This shield closes the back of a 130 mm square servo motor and carries brake, rear bearing and encoder. z = 0 is the housing's end, z rearwards, y up, angles from x.

- Housing: bore 116, O-ring round its mouth, M6 threads on a 131 circle from 30 degrees, four equally spaced.
- Bearing: 47 across, z = 32.3 to 46.3, 280 N; it must slide. Spring washer behind, 2.2 high.
- Brake: 103 x 37, 16 N m, 22 W. Back at z = 31.7 with a 70 mm pilot, four M4 threads on a 58 circle from 22.5 degrees, a 3 mm pin at 247.5.
- Brake socket: seat y = 65, z = 22.5, M2.5 screws on a 16 square, leads below. The screws have a thread-sealing patch, since their holes open into the motor.
- Encoder leaf: M3 screws at x = ±28.5, z = 54; it must flex.
- Cover: joint z = 49, bore 69, M4 screws on a 60 circle at 45 degrees.

IP65, 90 C, 20,000 a year.

Everything here must line up with the shaft, so one casting carries it all. Die-cast A380 gives the cup, fins and posts; only fits, seats and holes are machined.

- The cup's wall is about 3 mm and clears the brake by at least 3.4 mm. Nine fins a side shed the brake's heat.
- The front spigot is 115.96 mm across and 4 mm high. Over the 16 mm channel for the brake's leads it runs on 1.2 mm thick, so that the O-ring's inner wall is unbroken.
- The bearing's bore is 47.02 mm: the ring can follow its spring washer.
- Four posts carry the brake. Its torque puts 16 / 0.029 / 4 = 138 N on each screw. The heads are countersunk from behind, because the encoder's leaf passes over two of them.
- The leaf rests on two pads 7 mm across and 1 mm high, and so can bend both ways.
- The block on top is milled flat for the socket and cored beside the channel to keep its walls even.

CAD program (CadQuery, mm):

```python
"""Rear shield 130."""

import math
import cadquery as cq

STOCK = 0.5  # on cast faces that are machined
DRAFT = 1
WALL = 4
WEB = 3
THIN_WALL = 2.2  # spigots, and rims round cored pockets
LEAD_IN = 0.5
SPIGOT_PLAY = 0.04  # on diameter
BEARING_SLIDE = 0.02  # the rear seat is H7, so that the outer ring follows the wave washer
THREADS = {2: (0.4, 2.4), 2.5: (0.45, 2.9), 3: (0.5, 3.4), 4: (0.7, 4.5), 5: (0.8, 5.5), 6: (1, 6.6)}  # pitch, clearance hole
DIAGONAL = 45  # of the mounting holes, the ribs and the cover's screws
SPIGOT = 4
CORD_WIDE = 2
BRAKE_HOLE = 10
PLATFORM_WIDE = 43
COVER_SEAT = 3.5  # round seat between the cup's end and the cover
CUP_FIN, CUP_BLEND = 3.2, 0.8
LEAD_CHANNEL, CHANNEL_WALL = 16, 1.2  # the spigot runs on over it, as the O-ring's inner wall
MOUNT_RELIEF = 1.5  # room for the spring mount to flex
BRAKE_SCREW_ANGLE = 22.5
BRAKE_LIP = 2.5  # round the brake's pilot, on each post
BRAKE_PIN, BRAKE_PIN_ANGLE = (3, 4), 247.5  # lets the brake on only with its leads at the top
MOUNT_SPAN = 57  # screws of the encoder's spring mount
MOUNT_PAD, MOUNT_PAD_HIGH = 7, 1  # the mount lies on these two alone, and so yields both ways along the shaft
MOUNT_TAP, COVER_TAP = (3, 6, 8), (4, 9, 10.5)  # thread, tapped and drilled depth
PLATFORM_TAP = (2.5, 8, 14)
SMALL_PITCH = 16
BEARINGS = {6203: (17, 40, 12), 6204: (20, 47, 14), 6205: (25, 52, 15), 6207: (35, 72, 17)}  # bore, outside, width
WAVE_WASHERS = {6203: (39.6, 33.2, 0.5, 1.9, 3.2, 70), 6204: (46.6, 39.2, 0.6, 2.2, 3.6, 90), 6205: (51.6, 43.5, 0.6, 2.4, 4.2, 100)}  # outside, inside, sheet, working and free height, N


class F130:
    """The sizes of one motor."""

    square = 130
    screw = 6  # body screws
    screw_circle = 131
    screw_angle = 30
    housing_end = 114
    arm = 41.5  # half the width of a finned face
    channel = 49  # where the corner channel's floor begins; it clears a mounting bolt's ISO 7089 washer
    arm_round = 2
    brake_at = 136.5
    cover_at = 163
    cover_d = 77
    cup_fins = (-18.5, -12, -5.5, 1, 7.5, 14, 20.5, 27, 33.5)
    block = 19  # length of the rear shield's top block
    lug = 19  # height of its other three screw seats
    rear_bearing = 6204
    stator = 118
    brake_screw = (4, 30)  # thread, length

    half = square / 2
    rear_bore = stator - 2
    cover_bore = cover_d - 2 * WALL
    cover_circle = cover_d - 17
    brake_circle = cover_d - 19
    brake_pilot = cover_d - 7
    mount_at = cover_at + SPIGOT
    washer_floor = mount_at - MOUNT_RELIEF - 3
    washer_at = washer_floor - WAVE_WASHERS[rear_bearing][3]
    rear_bearing_at = washer_at - BEARINGS[rear_bearing][2]
    brake_back = rear_bearing_at - 0.6


SLOPE = math.tan(math.radians(DRAFT))


def polar(r, angle):
    return (r * math.cos(math.radians(angle)), r * math.sin(math.radians(angle)))


def four(circle, angle):
    return [polar(circle / 2, angle + 90 * k) for k in range(4)]


def corners(pitch):
    return [(x * pitch / 2, y * pitch / 2) for x, y in ((1, 1), (-1, 1), (-1, -1), (1, -1))]


def tap_drill(d):
    return round(d - THREADS[d][0], 2)


def outline(points):
    """A sketch through corners; a third number rounds that corner."""
    area = sum(a[0] * b[1] - b[0] * a[1] for a, b in zip(points, [*points[1:], points[0]]))
    points = points if area > 0 else points[::-1]
    sketch = cq.Sketch().polygon([p[:2] for p in (*points, points[0])])
    for x, y, radius in [p for p in points if len(p) > 2]:
        sketch = sketch.vertices(cq.selectors.NearestToPointSelector((x, y, 0))).fillet(radius).reset()
    return sketch


def turned(points):
    """A round piece, from the (r, z) corners of half its section."""
    return cq.Workplane("XZ").placeSketch(outline(points)).revolve(360, (0, 0, 0), (0, 1, 0))


def placed(tool, points, plane="XY"):
    """A shape repeated at points of a plane."""
    return cq.Workplane(plane).pushPoints(points).eachpoint(lambda at: tool.moved(at), True)


def cones(points, z, lower, upper, high):
    """Cones that stand at height z, from their lower and upper radius."""
    return placed(cq.Solid.makeCone(lower, upper, high, cq.Vector(0, 0, z)), points)


def tapped_hole(d, deep, drilled):
    """A tapped hole from z = 0 down, with its tap drill's further depth and point."""
    r = tap_drill(d) / 2
    return turned([(0, 0), (d / 2, 0), (d / 2, -deep), (r, -deep), (r, -drilled), (0, -drilled - 0.36 * r)]).val()


def cross(m):
    """The corners of the housing's outline: a square with a channel behind each mounting hole."""
    quarter = [(m.half, m.arm, m.arm_round), (m.channel, m.arm, 3), (m.arm, m.channel, 3), (m.arm, m.half, m.arm_round)]
    return [(c * x - s * y, s * x + c * y, r) for c, s in ((1, 0), (0, 1), (-1, 0), (0, -1)) for x, y, r in quarter]


def stock_beyond(cut, way, inside=False):
    """What a turning tool takes off a casting: the metal between a finished face and the air on its way side."""
    far = way * max(way * z for _, z in cut) + 2 * way
    closing = [(0, cut[-1][1]), (0, far)] if inside else [(cut[-1][0], far)]
    return turned([*cut, *closing, (cut[0][0], far)])


def rear_shield_cuts(m):
    """The turned faces, as (r, z) in the order in which a tool meets them."""
    spigot, cover = (m.rear_bore - SPIGOT_PLAY) / 2, (m.cover_bore - SPIGOT_PLAY) / 2
    bearing, pilot = (BEARINGS[m.rear_bearing][1] + BEARING_SLIDE) / 2, (m.brake_pilot + SPIGOT_PLAY) / 2
    seat, mount, floor, back = (z - m.housing_end for z in (m.cover_at, m.mount_at, m.washer_floor, m.brake_back))
    return {
        "spigot": [(m.rear_bore / 2 - THIN_WALL - 1, -SPIGOT), (spigot - LEAD_IN, -SPIGOT), (spigot, LEAD_IN - SPIGOT), (spigot, 0), (math.ceil(math.hypot(m.half + 2, m.arm)) + 1, 0)],
        "bearing": [(m.cover_d / 2, back - BRAKE_LIP), (pilot + LEAD_IN, back - BRAKE_LIP), (pilot, back - BRAKE_LIP + LEAD_IN), (pilot, back),
                    (bearing + LEAD_IN, back), (bearing, back + LEAD_IN), (bearing, floor), (bearing - 6, floor)],
        "cover": [(MOUNT_SPAN / 2 - 7, mount + MOUNT_PAD_HIGH), (cover - LEAD_IN - MOUNT_PAD_HIGH, mount + MOUNT_PAD_HIGH), (cover, mount - LEAD_IN), (cover, seat), (m.cover_d / 2 + 1, seat)],
    }


def block_core(m, side, inner, outer, r, mouth, floor):
    """A pocket between the radius r and the top of the block, from x = inner to outer."""
    ends = []
    for z in (mouth, floor):
        draft = abs(z - mouth) * SLOPE
        left, right, top = inner + draft, outer - draft, m.half - THIN_WALL - draft
        sketch = outline([(side * x, y, 1) for x, y in (*[(x, math.sqrt((r + draft) ** 2 - x**2)) for x in (left, right)], (right, top), (left, top))])
        ends.append(sketch.moved(cq.Location((0, 0, z))))
    return cq.Workplane("XY").placeSketch(*ends).loft()


def block_cores(m):
    """Those from the joint face, outside the O-ring's land, and those from behind."""
    cup, land, wall, end = m.rear_bore / 2 + 0.6, m.rear_bore / 2 + CORD_WIDE + 0.3, PLATFORM_WIDE / 2, m.cover_at - COVER_SEAT - m.housing_end
    front = [block_core(m, side, 12, wall - 2, land, -STOCK, 15) for side in (-1, 1)]
    rear = [block_core(m, side, 11, wall - 2.5, cup, end, 15 + WEB) for side in (-1, 1)]
    return [*front, *rear, block_core(m, 1, wall + 1, m.arm - 2.5, cup + 1, m.block, WEB)]


def blended_rib(profile, long, draft):
    """A block or fin along the cup, rounded at its free end."""
    return profile.extrude(long, taper=draft).faces(">Z").edges().fillet(CUP_BLEND)


def about_axis(part, angle):
    return part.rotate((0, 0, 0), (0, 0, 1), angle)


def rear_shield_casting(m):
    bearing, spigot, cover = BEARINGS[m.rear_bearing][1] / 2, m.rear_bore / 2 + STOCK, m.cover_bore / 2 + STOCK
    seat, mount, floor, back = (z - m.housing_end for z in (m.cover_at, m.mount_at, m.washer_floor, m.brake_back))
    end, cup, ring, relief = seat - COVER_SEAT, m.rear_bore / 2 + 0.5, m.rear_bore / 2 - THIN_WALL, MOUNT_SPAN / 2 - 6
    lip = WAVE_WASHERS[m.rear_bearing][1] / 2 - 1
    casting = cq.Workplane("XY", origin=(0, 0, -STOCK)).placeSketch(outline(cross(m))).extrude(WALL + STOCK, taper=DRAFT)

    # lugs for the body screws
    rise, across = math.tan(math.radians(m.screw_angle)), (m.screw + 0.75) / math.cos(math.radians(m.screw_angle))
    start, right, top = 40, m.half - 0.2, m.arm - 0.2
    lug = cq.Workplane("XY", origin=(0, 0, 1)).placeSketch(outline([
        (start, start * rise - across), (right, right * rise - across, m.arm_round), (right, top, m.arm_round),
        ((top - across) / rise, top, m.arm_round), (start, start * rise + across)])).extrude(m.lug - 1, taper=DRAFT)
    for k in (0, 2, 3):
        casting = casting.union(about_axis(lug, 90 * k))

    deep = m.half - m.arm + 4
    for wide, long, stock, corner in ((2 * m.arm - 0.2, m.block, 0.5, 2 * m.arm_round), (PLATFORM_WIDE, end - 0.5, 0.7, 2)):  # top block, and the brake socket's platform
        block = cq.Workplane("XY", origin=(0, m.half + stock - deep / 2, -STOCK)).placeSketch(cq.Sketch().rect(wide, deep).vertices().fillet(corner))
        casting = casting.union(blended_rib(block, long + STOCK, DRAFT / 2))
    for y in m.cup_fins:
        tip = min(math.sqrt((cup + 4) ** 2 - y**2), m.half - 0.6)
        fin = blended_rib(cq.Workplane("XY", origin=(tip - 6, -y, 1)).slot2D(12, CUP_FIN), end - 4, 0.75)
        casting = casting.union(fin).union(about_axis(fin, 180))
    casting = casting.cut(cq.Workplane("XY").cylinder(6 * end, ring + 1))

    casting = casting.union(turned([
        (ring, -SPIGOT - STOCK), (spigot, -SPIGOT - STOCK), (spigot + 0.2, -STOCK), (cup + 1, -STOCK),
        (cup + 1, 1), (cup + 0.2, 2), (cup - 0.5, end, 2),
        (m.cover_d / 2 + 0.2, end, 1), (m.cover_d / 2, seat + STOCK), (cover + 0.2, seat + STOCK), (cover, mount),
        (relief + 0.2, mount), (relief, mount - MOUNT_RELIEF), (lip, mount - MOUNT_RELIEF), (lip + 0.2, floor - STOCK),
        (bearing - STOCK - 0.4, floor - STOCK, 0.5), (bearing - STOCK, back - STOCK), (bearing + 3, back - STOCK), (bearing + 3.5, seat - 2, 0.8),
        (cover - 2.4, seat - 2, 0.8), (cover - 2.1, end - WALL, 0.8), (ring - 0.9, end - WALL, 2)]))

    # ribs from the bearing's boss, whose outer ends stand on as lips round the brake's pilot
    long, high = m.cover_d / 2 - bearing - 1.5, seat - 1 - (back - BRAKE_LIP - STOCK)
    rib = (
        cq.Workplane("XY", origin=(bearing + 1 + long / 2, 0, 0))
        .rect(long, 2 * m.brake_screw[0] - 1)
        .extrude(high, taper=1.5)
        .rotate((0, 0, 0), (1, 0, 0), 180)
        .translate((0, 0, seat - 1))
    )
    for k in range(4):
        casting = casting.union(about_axis(rib, BRAKE_SCREW_ANGLE + 90 * k))
    pilot = m.brake_pilot / 2 - STOCK
    casting = casting.cut(cones([(0, 0)], back - STOCK - BRAKE_LIP - 1, pilot + 0.3, pilot + 0.1, BRAKE_LIP + 1))

    # posts that carry the brake, and one for its pin
    posts, pin = four(m.brake_circle, BRAKE_SCREW_ANGLE), [polar(m.brake_circle / 2, BRAKE_PIN_ANGLE)]
    high = seat - 1 - (back - STOCK)
    for points, radius in ((posts, m.brake_screw[0] + 0.7), (pin, BRAKE_PIN[0] + 1.2)):
        casting = casting.union(cones(points, back - STOCK, radius - high * math.tan(math.radians(1.5)), radius, high))
    casting = casting.cut(cones(pin, back - STOCK, BRAKE_PIN[0] / 2 + 0.35, BRAKE_PIN[0] / 2 + 0.05, BRAKE_PIN[1] + 1.5))
    casting = casting.cut(cones(posts, back - STOCK, m.brake_screw[0] / 2, m.brake_screw[0] / 2 - 0.5, mount - back + 2 * STOCK))  # cored for the drill

    # bosses under the spring mount's screws
    sides = [(side * MOUNT_SPAN / 2, 0) for side in (-1, 1)]
    casting = casting.union(cones(sides, seat - 6.5, 3.4 - 5.5 * math.tan(math.radians(3)), 3.4, 5.5))
    casting = casting.union(cones(sides, mount, MOUNT_PAD / 2 + 0.2, MOUNT_PAD / 2, MOUNT_PAD_HIGH + STOCK))  # pads on which the mount lies

    screws = four(m.screw_circle, m.screw_angle)
    casting = casting.cut(cones(screws, -STOCK, m.screw / 2 - 0.5, m.screw / 2, m.block + STOCK))  # cored for the drill

    # the block is cored to even walls, and has a channel for the brake's leads
    for core in block_cores(m):
        casting = casting.cut(core)
    casting = casting.cut(cones(screws[1:2], -STOCK, m.screw - 0.8, m.screw - 1.3, m.block - WALL + STOCK))
    outer, side = m.rear_bore / 2 - CHANNEL_WALL, LEAD_CHANNEL / 2
    shoulder = math.sqrt(outer**2 - side**2)
    channel = (
        cq.Workplane("XY", origin=(0, 0, -SPIGOT - STOCK))
        .moveTo(-side, ring - 3)
        .lineTo(side, ring - 3)
        .lineTo(side, shoulder)
        .threePointArc((0, outer), (-side, shoulder))
        .close()
        .extrude(SPIGOT + end - WALL - 2, taper=DRAFT)
    )
    return casting.cut(channel)


m = F130

cuts, mount = rear_shield_cuts(m), m.mount_at - m.housing_end
shield = (
    rear_shield_casting(m)
    .cut(stock_beyond(cuts["spigot"], -1))
    .cut(stock_beyond(cuts["bearing"], -1, inside=True))
    .cut(stock_beyond(cuts["cover"], 1))
    .cut(cq.Workplane("XY").pushPoints(four(m.screw_circle, m.screw_angle)).circle(THREADS[m.screw][1] / 2).extrude(m.block))
)
shield = (
    shield.copyWorkplane(cq.Workplane("XY", origin=(0, 0, mount)))
    .pushPoints(four(m.brake_circle, BRAKE_SCREW_ANGLE))
    .cskHole(THREADS[m.brake_screw[0]][1], 2 * 1.12 * m.brake_screw[0], 90, m.mount_at - m.brake_back + 1)
    .pushPoints(four(m.cover_circle, DIAGONAL))
    .hole(COVER_TAP[0], COVER_TAP[1])
)
shield = shield.cut(placed(tapped_hole(*MOUNT_TAP), [(side * MOUNT_SPAN / 2, 0, mount + MOUNT_PAD_HIGH) for side in (-1, 1)]))

# the seat of the brake's socket: its own z points up, its own y to the front
socket = cq.Plane(origin=(0, m.half, m.brake_at - m.housing_end), xDir=(1, 0, 0), normal=(0, 1, 0))
shield = (
    shield.cut(cq.Workplane(socket).rect(m.square, m.square).extrude(5))  # milled seat of the brake socket's pedestal
    .cut(cq.Workplane(socket).circle(BRAKE_HOLE / 2).extrude(-14))
    .cut(placed(tapped_hole(*PLATFORM_TAP), corners(SMALL_PITCH), socket))
)

result = shield
```
